- One of four posts that fix a thin ABS dome to a drone's lower plate, so that the dome comes off with a hex key.
- Datum: the screw's axis, at the plate's top face; x points at the dome's wall.
- Dome wall: inner face at x = 7 at the foot, leaning 3° inward as it rises; 1.3 mm thick. It must not be pierced.
- Plate: 2.5 mm thick, with a 3.4 mm hole. An M3 x 8 screw comes up from below.
- The dome's rim hangs 0.3 mm clear of the plate, so the posts carry it.
- Hard landing: about 10 N on each post.
- 4,800 a year; 45 °C, drizzle.

No screw may show through the dome, so the post is glued inside it. I mould it in ABS, the dome's own material, which bonds well to it.

A pad 14 mm wide and 14 mm high lies on the wall, its face leaning the same 3°. That gives about 185 mm² of glue, and 10 N over it is under 0.1 MPa.

The boss is 8.4 mm across at the foot and 10 mm high, joined to the pad by a 2.4 mm rib. Its 4 mm bore is 8 mm deep and takes a 6 mm long M3 insert from below. The screw reaches 5.5 mm past the plate, so it uses most of the insert and can't bottom. The boss stands on the plate and holds the dome's rim clear.

The part in CadQuery (millimetres):

```python
"""Dome post. A boss for an M3 insert, with a pad that lies on the dome's leaning wall."""

import cadquery as cq

DOME_DRAFT = 3
POST_D = 8.4
POST_H = 14
POST_STAND = 7
POST_PAD = 14
POST_PAD_T = 2
INSERT_D, INSERT_L = 4, 6

profile = (
    cq.Sketch()
    .circle(POST_D / 2)
    .push([((POST_STAND - 1) / 2, 0)])
    .rect(POST_STAND - 1, 2.4)
    .reset()
    .clean()
)
pad = (
    cq.Workplane("XY")
    .center(POST_STAND - (POST_PAD_T + 0.6) / 2, 0)
    .rect(POST_PAD_T + 0.6, POST_PAD)
    .extrude(POST_H, taper=DOME_DRAFT)
)
bore = cq.Workplane("XY").circle(INSERT_D / 2).extrude(INSERT_L + 2)

post = (
    cq.Workplane("XY")
    .placeSketch(profile)
    .extrude(POST_H - 4, taper=1)
    .union(pad)
    .cut(bore)
)

result = post
```
